The stator of a six-pole servo motor is a stack 130 mm long, built from identical sheets. Design the sheet. Angles are from the top, and the first slot is at 0°.

- Outside: 100.2 mm, gripped all round by the housing.
- Rotor: 60.86 mm over its wrapping, with at least 0.5 mm of running clearance. The gap field is 0.7 T over 50° of each 60° pole, reversing at 150 Hz.
- Winding: 18 slots, each for 20 turns of two 1.0 mm strands, a 0.25 mm liner and a wedge 1.0 × 5.6 mm. The wire is laid in through the slot mouths.
- Guide pin: 4 mm, at 90°, tip at radius 48.7 mm. It carries no torque.
- Rotor sheets of the same steel need a 55 mm blank.
- Press: 63 tonnes at most.
- 780,000 a year.

At 780,000 a year a progressive die is the only sensible tool. I use 0.5 mm M400-50A, 260 sheets to the stack, thin enough to limit eddy currents at 150 Hz.

The bore is 62 mm, which leaves 0.57 mm round the rotor, and its slug is large enough for the rotor blank. Teeth are 5 mm wide along their whole length. Each collects the flux of 10.8 mm of bore, so it runs at 0.7 × 10.8 / 5 = 1.5 T. Behind the slots 6.8 mm of yoke carries half a pole: 27 × 0.7 / 2 / 6.8 = 1.4 T.

That leaves a slot of about 90 mm² for 31 mm² of copper, its liner and wedge. The mouth is 2.4 mm, wide enough for the wire, and the 1 mm tooth tips hold the wedge in. The pin's notch, 4.2 mm wide, sits behind a tooth, where the yoke carries least flux.

The model, in CadQuery:

```python
"""Stator sheet. X points to the top of the motor, so the first slot lies on +X and the pin's notch on +Y."""

from math import cos, radians, tan
import cadquery as cq

SHRINK = 0.2  # the aluminium body gains 0.00114 a kelvin on the stack: 0.06 of grip is left at 140 C, good for over 1000 N m
STATOR_BORE = 100
SLOTS = 18
SHEET_T = 0.5
OUTER = STATOR_BORE + SHRINK  # shrunk in
BORE = 62
ROOT = 43.3
TOOTH = 5
OPENING = 2.4
TIP = 1
CORNER = 2
SLOT_PITCH = 360 / SLOTS
# a pin that is fitted first, and clocks a stack by its notch as it goes in
PIN_D = 4
PIN_TIP_R = 48.7
PIN_PLAY = 0.2
GUIDE_ANGLE = 4.5 * SLOT_PITCH  # behind a tooth, where the yoke carries least flux


def slot_side(x):
    """Half the width of a slot at x, between teeth of even width."""
    half_pitch = radians(180 / SLOTS)
    return x * tan(half_pitch) - TOOTH / 2 / cos(half_pitch)


def slot_room(start):
    return (
        cq.Workplane("XY")
        .polyline([(start, -slot_side(start)), (ROOT, -slot_side(ROOT)),
                   (ROOT, slot_side(ROOT)), (start, slot_side(start))])
        .close()
        .extrude(SHEET_T)
        .edges("|Z and >X").fillet(CORNER)
        .edges("|Z and <X").fillet(0.3)
    )


def slot_cutter():
    neck, mouth = BORE / 2 + TIP, BORE / 2 - 1
    opening = (
        cq.Workplane("XY")
        .box(neck + 0.5 - mouth, OPENING, SHEET_T, centered=(False, True, False))
        .translate((mouth, 0, 0))
    )
    return slot_room(neck).union(opening)


def guide_notch():
    floor = PIN_TIP_R - 0.1
    return (
        cq.Workplane("XY")
        .box(OUTER / 2 + 0.7 - floor, PIN_D + PIN_PLAY, SHEET_T, centered=(False, True, False))
        .edges("|Z").fillet(0.3)
        .translate((floor, 0, 0))
        .rotate((0, 0, 0), (0, 0, 1), GUIDE_ANGLE)
    )


sheet = cq.Workplane("XY").circle(OUTER / 2).circle(BORE / 2).extrude(SHEET_T)
slot = slot_cutter()
for i in range(SLOTS):
    sheet = sheet.cut(slot.rotate((0, 0, 0), (0, 0, 1), i * SLOT_PITCH))
sheet = sheet.cut(guide_notch())

result = sheet
```
